The second wheel of a fuel cell engine's air compressor takes 160 g/s from the first stage and adds about 10 kW to it at 100,000 rpm, turning anticlockwise as seen from its intake. It sits on a 10.03 mm shaft against a 20 mm hub face, the datum for what follows, and an M8 nut, 13 mm across flats, clamps it at 25.5 mm. A fixed wall lies 0.5 mm behind the datum. The casing in front starts at radius 33.4 mm, 5.9 mm from the datum, curves in with a 10.6 mm radius to radius 17.4 at about 17 mm and runs straight to 23.5 mm; the wheel must follow it closely without touching. Air leaves at an estimated 155 °C. Build rate is 300 engines a year, with one such wheel in each.

At 100,000 rpm the blade tips move at 10,472 × 0.033 = 346 m/s, so weight and strength when hot come first. Aluminium 2618 is light and keeps its strength at 155 °C better than common alloys. The twisted blades are milled on five axes from solid; 300 wheels a year would not repay a tool for them.

- Blade tips follow the casing 0.4 mm away: 66 mm across at the rim and 34 at the eye. A wider gap would let more air slip back over the tips.
- Nine blades, 1.2 mm thick at the nose and thicker toward the disc, sweep back toward the rim, which slows the air that leaves. Toward the eye they twist forward, because air arrives along the shaft while their edges pass at up to 178 m/s.
- The disc is 1.5 mm thick at its rim and swells in a large curve into the hub. This puts metal where the pull is greatest and turns the air outward.
- The 10.00 mm bore is 0.03 mm tight, to centre the wheel as it is fitted.
- The nose is 16 mm across, so the whole nut bears on it. The hub behind it stands 0.2 mm higher, and the radii at the blades' roots end at that step.

The rim sets the blades' thickness. There they stand 4 mm high and 36° off the radius, so the spin bends them. Blades of 1.2 mm all along the shaft would be only 0.84 mm thick there, and would see 3 × 2,760 × 10,472² × 0.033 × sin 36° × 0.004² / 0.00084 = 335 MPa at the root, while 2618 yields at about 300 MPa at 155 °C. So they thicken toward the disc: at the rim they taper from 1.6 mm at the root to 1.4 mm at the tip, which brings that stress down to 2,760 × 10,472² × 0.033 × sin 36° × 0.004² × (0.0016 + 2 × 0.0014) / 0.0016² = 161 MPa. Both sides of every blade meet the hub in a 1 mm radius, because cracks start in a sharp corner, and a ball-nosed cutter cannot leave one.

The part in build123d (millimetres):

```python
"""High-stage impeller. The shaft runs along x; the datum, the hub face, is at x = 96.5, and the intake faces +x."""

from build123d import *

X = Vector(1, 0, 0)
Z = Vector(0, 0, 1)
ORIGIN = (0, 0, 0)
CUT = Mode.SUBTRACT
MOTOR_HALF = 70
SHIELD_T = 10
BACK_PLATE_T = 16
WHEEL_X = MOTOR_HALF + SHIELD_T + BACK_PLATE_T
WHEEL_D = {-1: 72, 1: 66}
EYE_R = {-1: 22, 1: 17}


def facing(at, way):
    return Plane(origin=at, z_dir=way).location


def about(middle, size):
    return middle - size / 2, middle + size / 2


def bosses(points, way, d, length, mode=Mode.ADD):
    with Locations(*[facing(p, way) for p in points]):
        Cylinder(d / 2, length, align=(Align.CENTER, Align.CENTER, Align.MIN), mode=mode)


def bores(points, way, d, depth):
    bosses(points, way, d, depth, CUT)


def bore(at, way, d, depth):
    bores([at], way, d, depth)


def turned(profile, at=ORIGIN, way=Z, mode=Mode.ADD):
    """A profile of (radius, height) or (radius, height, corner radius), revolved about the way."""
    frame = Plane(origin=at, z_dir=way)
    with BuildSketch(Plane(origin=at, x_dir=frame.x_dir, z_dir=-frame.y_dir)) as half:
        with BuildLine():
            Polyline([p[:2] for p in profile], close=True)
        make_face()
        for r, h, radius in (p for p in profile if len(p) > 2 and p[2]):
            fillet(half.vertices().sort_by_distance((r, h))[0], radius)
    revolve(half.sketch, Axis(at, way), mode=mode)


WHEEL_BORE, WHEEL_NOSE_R, WHEEL_LIP, BLADES, BLADE_T, INDUCER_TWIST = 10, 8, 0.2, 9, 1.2, 45
BLADE_ROOT_R = 1  # as a ball-nosed cutter leaves it
HUB_X = WHEEL_X + 0.5
NUT_X = WHEEL_X + 26


def shroud(side, gap):
    """The line of the blade tips from the wheel's rim to its eye."""
    return [(WHEEL_D[side] / 2 + gap, WHEEL_X + 6 + gap), (EYE_R[side] + gap, WHEEL_X + 8 + gap, 11 - gap), (EYE_R[side] + gap, NUT_X - 2)]


side = 1

r = WHEEL_D[side] / 2
with BuildPart() as blade:
    for share in (0, 0.5, 1):  # twice as thick at the hub face as at the nose, against bending at the rim
        with BuildSketch(Plane.YZ.offset(HUB_X + share * (NUT_X - HUB_X)).rotated((side * INDUCER_TWIST * share ** 2, 0, 0))):
            with BuildLine():
                faces = [ThreePointArc((6, y), (22, y - side * 2), (r, 1.25 * y - side * 12)) for y in about(0, BLADE_T * (1 + (1 - share) ** 2))]
                for end in (0, 1):
                    Line(faces[0] @ end, faces[1] @ end)
            make_face()
    loft()
with BuildPart() as hub:
    hub_r = WHEEL_NOSE_R + WHEEL_LIP
    turned([(0, HUB_X), (r + WHEEL_LIP, HUB_X), (r + WHEEL_LIP, HUB_X + 1.5), (hub_r, HUB_X + 3, 16), (hub_r, NUT_X), (0, NUT_X)], way=X)
with BuildPart() as wheel:
    with Locations(*[Rot(360 * i / BLADES, 0, 0) for i in range(BLADES)]):
        add(blade.part)
    add(hub.part)
    # Hub and blades are trimmed together, so that the root radii run out at the rim and at the step behind the nose
    turned([(0, HUB_X - 1), (r, HUB_X - 1), *shroud(side, 0), (0, NUT_X - 2)], way=X, mode=Mode.INTERSECT)
    roots = [edge for edge in wheel.edges().filter_by(GeomType.BSPLINE) if hub.part.distance_to(Vertex(*(edge @ 0.5))) < 0.01]
    fillet(roots, BLADE_ROOT_R)
    bosses([X * (NUT_X - 4)], X, 2 * WHEEL_NOSE_R, 4)
    bore(X * HUB_X, X, WHEEL_BORE, NUT_X - HUB_X)

result = wheel.part
```
